- Ends the upward travel of a robot's lifting shaft if the drive overruns.
- It lies loose in a steel cup of 38 mm bore, whose floor has a 28 mm hole. The cup is pushed up by the shaft's collar.
- Above stands a fixed steel bush with a flat end, Ø37.9 outside and 27 mm bore. With the cup at rest, floor and bush are 32.7 mm apart; the cup can rise 5.5 mm before it strikes metal.
- The Ø25 grooved shaft runs through the middle, turning and sliding.
- One blow: 38 J, to be taken in about 5 mm with no more than 16 kN.
- Light grease, indoor temperatures.
- 300 a year.

38 J over 5 mm is 7.6 kN on average, and about twice that at the end of the stroke. The ring between shaft and cup is narrow, so the material has to be stiff: polyurethane of 65 Shore D.

A tube of 37 mm outside and 27 mm inside has 503 mm² of section. At 16 kN that is 32 MPa, at a squeeze of 5 / 32.7 = 15%. The length fills the gap, so the cup doesn't rattle.

Polyurethane keeps its volume, so the tube needs room to swell. At full squeeze its section grows to 503 / 0.85 = 592 mm²; the ring between the Ø25 shaft and the 38 mm bore offers 643. At rest it clears the shaft by 1 mm all round.

Spring tube is stocked with thick walls and only up to about 95 Shore A, so sawing alone won't do. The part is turned from 40 mm rod of 65 Shore D: bored to 27, turned to 37 and parted off square at 32.7. The real force curve is to be tested.

The part in build123d (millimetres):

```python
"""Rise buffer."""

import math
from build123d import *

J3_POSE = 3
AXIS = [(0, 0)]


def polar(radius, angle, about=(0, 0)):
    return about[0] + radius * math.cos(math.radians(angle)), about[1] + radius * math.sin(math.radians(angle))


def ring(circle, count, start=0, about=(0, 0)):
    return [polar(circle / 2, start + 360 * k / count, about) for k in range(count)]


SPLINE_CIRCLE = 36
SPLINE_NUT = dict(d=58, flange=76, holes=ring(67, 6), rotor=46, ends=ring(SPLINE_CIRCLE, 6), dowels=ring(SPLINE_CIRCLE, 2, 90), bottom=400)
LINK_Z = 310
LINK_THICK = 20
COLLAR_THICK = 10
COLLAR_PLAY = 0.3
BUFFER = (43, 25.6, 3)
COLLAR_STACK = COLLAR_PLAY + COLLAR_THICK
STOP_SLEEVE_Z = LINK_Z + LINK_THICK + COLLAR_STACK + BUFFER[2] + J3_POSE
STOP_SLEEVE_FLOOR = 3
THRUST_FLANGE, THRUST_HUB = (58, 5.5), 12.5
THRUST_Z = SPLINE_NUT["bottom"] - THRUST_FLANGE[1]
RISE_BUFFER = (37, 27, THRUST_Z - THRUST_HUB - STOP_SLEEVE_Z - STOP_SLEEVE_FLOOR)
UP = (Align.CENTER, Align.CENTER, Align.MIN)
CUT = Mode.SUBTRACT


def boss(points, d, z0, z1, d1=None, mode=Mode.ADD, on=Plane.XY):
    """Cylinders, or cones from d at z0 to d1 at z1."""
    (low, d_low), (high, d_high) = sorted([(z0, d), (z1, d1 or d)])
    with Locations(*[on.location * Pos(x, y, low) for x, y in points]):
        if d1:
            Cone(d_low / 2, d_high / 2, high - low, align=UP, mode=mode)
        else:
            Cylinder(d / 2, high - low, align=UP, mode=mode)


def hole(points, d, z0, z1, d1=None, on=Plane.XY):
    boss(points, d, z0, z1, d1, CUT, on)


def tube(outside, bore, length):
    with BuildPart() as p:
        boss(AXIS, outside, 0, length)
        hole(AXIS, bore, 0, length)
    return p.part


result = tube(*RISE_BUFFER)
```
